We need the door that closes a quadcopter's battery bay and keeps the 15 g cell in, even in a landing at five times its weight (0.74 N). It opens by finger, without tools. Measure from the hinge axis at mid-width: x across, y back, z up.

The opening is 30.4 mm wide and runs from y −2.1 up to z 20. The wall above it has its inner face at y 7.9. Hinge pins of 1.4 mm reach in from each side to x ±12.4. The door continues the bay's outside, at y 2.8 on the floor, 4.6 at z 7 and 8 at z 21. That is at mid-width; the outside curves back toward the sides, to y 3.8, 6.5 and 11.2 at x ±15.

The cell's flat end is at y −1.5, z 2.2 to 11.2, and 25 wide with 2 mm corners. Its lead loops back to y 4.4 between x −7.2 and −10.6, up to a plug and socket that fill x −5.7 to −12.1, z 13 to 17.2, to y −0.5. Between x ±12 the rest above the cell is free behind y −7, save for two stops that the shut door's inner face lies against, at x ±8 to ±11, z 18.2 to 20.9, from y 5.6 back. Yearly need: 300,000.

A door with its own hinge and spring is one ABS moulding, drawn to the rear, with side cores for the hinge holes and the back of the cell's stop. The panel is 30.1 mm wide at most, at least 0.1 mm clear on each side, with walls of nominally 1.1 mm, which run from 0.9 mm at the sides to 1.4 mm at the top beside the latch. Knuckles 3.7 mm across have 1.6 mm holes that turn on the 1.4 mm pins.

The latch has to flex within a short depth, so I fold it into a U, 9 mm wide and 1.8 mm thick, that opens to the rear. Both limbs and the bend share the movement. Its barb rises 1.3 mm above the opening's edge, behind the wall, and a 5.4 mm tab stands out for the finger. I estimate that it lets go at 4 N, to be tested.

A plate 13.2 mm wide stands 0.2 mm behind the cell on a central web. It bears on the flat of the cell's end, between the rounded corners, and stops 0.6 mm short of the lead.

The part in CadQuery (millimetres):

```python
"""Battery door. Here the hinge axis lies at y = 27, z = 55."""

import math
import cadquery as cq

PIN_DRAFT = 0.75  # degrees, of the sides and the floor
CLEAR = 1.6
LONG_SCREW = 6.0
BELLY = 55.0
BAY_ROWS = [(BELLY, 18.3, 32.4, 33.8, 29.8, 31.3), (62, 23.7, 33.3, 37.5, 31.6, 36.5), (76, 24.2, 35, 44, 35, 44)]
BAY_CORNER = 3.0
CELL_L = 43.0
CELL_T = 9.0
CELL_Y = 4.0
CELL_Z = 57.2
DOOR_W, DOOR_FRONT, DOOR_TOP, DOOR_GAP, DOOR_WALL = 30.2, 25.0, 74.8, 0.2, 1.1
HINGE_Y, KNUCKLE_D, KNUCKLE_W, LUG_X = 27.0, 3.7, 4.4, 18.4
LATCH_W = 9.0
LATCH_NOTCH = 10.6
LATCH_TAB_W = 5.4
LATCH_BARB = 34.4
LATCH_TAB = 37.2
LATCH_BITE = 1.3
LATCH_Y, LATCH_Z, LATCH_BEND, LATCH_T = 23.5, 71.3, 3.2, 1.8  # the bend of its spring, which lets go at 4 N
STOP_W, STOP_Y, STOP_Z = 13.2, CELL_Y + CELL_L / 2 + 0.2, (CELL_Z + 0.4, CELL_Z + CELL_T - 0.4)  # the plate that keeps the cell in


def tan(degrees):
    return math.tan(math.radians(degrees))


def block(x0, x1, y0, y1, z0, z1):
    return cq.Workplane("XY").box(x1 - x0, y1 - y0, z1 - z0, centered=False).translate((x0, y0, z0))


def bay_plan(z, half, front, front_corner, rear, rear_corner):
    plan = (
        cq.Workplane("XY", origin=(0, 0, z))
        .moveTo(-half, -front_corner)
        .threePointArc((0, -front), (half, -front_corner))
        .lineTo(half, rear_corner)
        .threePointArc((0, rear), (-half, rear_corner))
        .close()
        .val()
    )
    return plan.fillet2D(BAY_CORNER, plan.Vertices())


def bay(inset=0.0):
    floor, knee, top = BAY_ROWS
    lift = inset / (knee[0] - floor[0])
    rows = [[a + (b - a) * lift for a, b in zip(floor, knee)], knee, top]
    sides = (1.27 * inset, 1.2 * inset, inset)  # the sloping flank needs more across than the upright one
    plans = [
        bay_plan(row[0] + (inset if row is top else 0), row[1] - side, *(y - 1.1 * inset for y in row[2:]))
        for row, side in zip(rows, sides)
    ]
    return cq.Workplane(obj=cq.Solid.makeLoft(plans, True))


def wedge(x0, x1, rear=40):
    """From x0 to x1 at y = rear, narrowing toward the front."""
    less = 20 * tan(PIN_DRAFT)
    return (
        cq.Workplane("XY", origin=(0, 0, BELLY - 5))
        .polyline([(x0 + less, rear - 20), (x1 - less, rear - 20), (x1, rear), (x0, rear)])
        .close()
        .extrude(30)
    )


def hairpin(inset):
    """The latch's spring, a U that opens to the rear, inset from its outside."""
    r, length = LATCH_BEND - inset, LATCH_TAB - LATCH_Y
    return (
        cq.Workplane("YZ", origin=(0, LATCH_Y, LATCH_Z))
        .moveTo(0, -r)
        .lineTo(length, -r - length * tan(1))
        .lineTo(length, r + length * tan(1))
        .lineTo(0, r)
        .threePointArc((-r, 0), (0, -r))
        .close()
        .extrude(LATCH_W, both=True)
    )


def above_sill(y, z):
    """All that lies above the drafted floor through y, z."""
    sill = cq.Plane(origin=(0, y, z), xDir=(1, 0, 0), normal=(0, -tan(PIN_DRAFT), 1))
    return cq.Workplane(sill).rect(200, 200).extrude(100)


def make_battery_door():
    top, crest, low = LATCH_Z + LATCH_BEND, DOOR_TOP + DOOR_GAP + LATCH_BITE, LATCH_Z - LATCH_BEND

    barb = (
        cq.Workplane("YZ")
        .polyline([
            (LATCH_BARB, top - 0.4),
            (LATCH_BARB, crest),
            (LATCH_BARB - 0.6, crest),
            (LATCH_BARB - 5.5, top),
            (LATCH_BARB - 5.5, top - 0.4),
        ])
        .close()
        .extrude(LATCH_W, both=True)
    )
    beside_tab = block(LATCH_TAB_W / 2, 10, LATCH_BARB, 50, LATCH_Z, 80)
    latch = (
        hairpin(0)
        .cut(hairpin(LATCH_T))
        .cut(block(-10, 10, LATCH_BARB - 1.2, 50, 60, LATCH_Z))
        .cut(beside_tab)
        .cut(beside_tab.mirror("YZ"))
        .union(barb)
        .intersect(wedge(-LATCH_W / 2, LATCH_W / 2))
    )

    web = (
        cq.Workplane("YZ")
        .polyline([
            (HINGE_Y, BELLY + 0.4),
            (36, BELLY + 0.4),
            (36, BELLY + KNUCKLE_D / 2 + 0.2),
            (HINGE_Y, BELLY + KNUCKLE_D / 2),
        ])
        .close()
        .extrude(DOOR_W / 2)
    )
    knuckle = (
        cq.Workplane("YZ", origin=(0, HINGE_Y, BELLY))
        .circle(KNUCKLE_D / 2)
        .extrude(DOOR_W / 2)
        .union(web)
        .intersect(wedge(DOOR_W / 2 - KNUCKLE_W, DOOR_W))
        .intersect(bay(DOOR_WALL / 2).union(block(0, 20, 20, HINGE_Y + 2, 50, 60)))
    )

    # bears on the flat of the cell's end, between its corners and clear of its lead
    stop = (
        cq.Workplane("XY", origin=(0, 0, STOP_Z[0]))
        .polyline([
            (0, STOP_Y),
            (STOP_W / 2, STOP_Y),
            (STOP_W / 2, STOP_Y + DOOR_WALL),
            (DOOR_WALL / 2 + 0.05, STOP_Y + DOOR_WALL + 0.2),
            (DOOR_WALL / 2 + 0.05, 40),
            (0, 40),
        ])
        .close()
        .extrude(STOP_Z[1] - STOP_Z[0])
    )
    stop = stop.union(stop.mirror("YZ")).intersect(bay(DOOR_WALL / 2))

    hole = door_hole()
    return (
        bay()
        .intersect(above_sill(HINGE_Y, BELLY))
        .cut(bay(DOOR_WALL).intersect(above_sill(DOOR_FRONT - 1, BELLY + DOOR_WALL)))
        .cut(block(-30, 30, -50, DOOR_FRONT, 50, 80))
        .cut(block(-30, 30, 0, 50, DOOR_TOP, 80))
        .cut(block(-LATCH_NOTCH / 2, LATCH_NOTCH / 2, LATCH_Y, 45, low + LATCH_T - 0.3, DOOR_TOP + 2))
        .union(latch)
        .union(stop)
        .union(knuckle)
        .union(knuckle.mirror("YZ"))
        .intersect(wedge(-DOOR_W / 2, DOOR_W / 2))
        .cut(hole)
        .cut(hole.mirror("YZ"))
    )


def door_hole():
    length = LONG_SCREW + 0.6
    return cq.Workplane("YZ", origin=(LUG_X - length, HINGE_Y, BELLY)).circle(CLEAR / 2).extrude(length)


result = make_battery_door()
```
